An air cylinder bored right through an aluminium body needs its unpressurised end closed against dust and fingers.

- The 16 mm bore ends in an M18 x 0.75 thread, 4.5 mm deep from the body's end face.
- The piston's tail comes to 3.5 mm inside that face and must not touch the cap.
- No air pressure stands behind the cap; the piston vents another way.
- A second bore lies 26 mm away with the same closure, and the nearest edge of the body is 12.5 mm from the axis.
- It must come off from outside with a pin spanner.
- Indoor machines, 5 to 60 °C.
- 1,200 a year.

With no pressure to hold, a short screwed plug is enough. It is turned from aluminium bar and anodised.

The plug reaches 3.3 mm into the body, which leaves 0.2 mm to the piston's tail. A relief, 17 mm across and 0.9 wide under the head, lets the thread run out so that the head seats flat. That leaves 2.4 mm of thread, in a fine pitch.

The head is 20 mm across, so it covers the 18 mm thread and leaves 6 mm to the neighbouring cap. It is 6 mm high to give depth for two blind spanner holes, 4.2 mm across, 13.5 apart and 3.5 deep. Being blind, they let no dust through. Their drill points end 1.2 mm above the underside of the head.

CAD program (CadQuery, mm):

```python
"""Bore cap."""

import math
import cadquery as cq

EDGE = 0.5  # edge chamfer and lead-in
BREAK = 0.3  # small lead-in
CAP_D, CAP_H, CAP_HOLE, CAP_HOLE_PITCH, CAP_HOLE_DEPTH = 20, 6, 4.2, 13.5, 3.5
CAP_THREAD = 18
CAP_L = 3.3
CAP_RELIEF = (17, 0.9)


def round_piece(points):
    """A round piece about Z, from the (diameter, z) corners of its half section."""
    return (
        cq.Workplane("XZ")
        .polyline([(d / 2, z) for d, z in points])
        .close()
        .revolve(360, (0, 0, 0), (0, 1, 0))
    )


def drill_point(d):
    return d / 2 / math.tan(math.radians(118 / 2))


def drilled_hole(d, depth):
    return round_piece([(0, 0), (d, 0), (d, -depth), (0, -depth - drill_point(d))])


relief_d, relief_w = CAP_RELIEF
cap = (
    round_piece([(0, -CAP_L), (CAP_THREAD, -CAP_L), (CAP_THREAD, -relief_w), (relief_d, -relief_w), (relief_d, 0), (CAP_D, 0), (CAP_D, CAP_H), (0, CAP_H)])
    .faces("<Z").edges().chamfer(BREAK)
    .faces(">Z").edges().chamfer(EDGE)
)
for x in (-CAP_HOLE_PITCH / 2, CAP_HOLE_PITCH / 2):
    cap = cap.cut(drilled_hole(CAP_HOLE, CAP_HOLE_DEPTH).translate((x, 0, CAP_H)))

result = cap
```
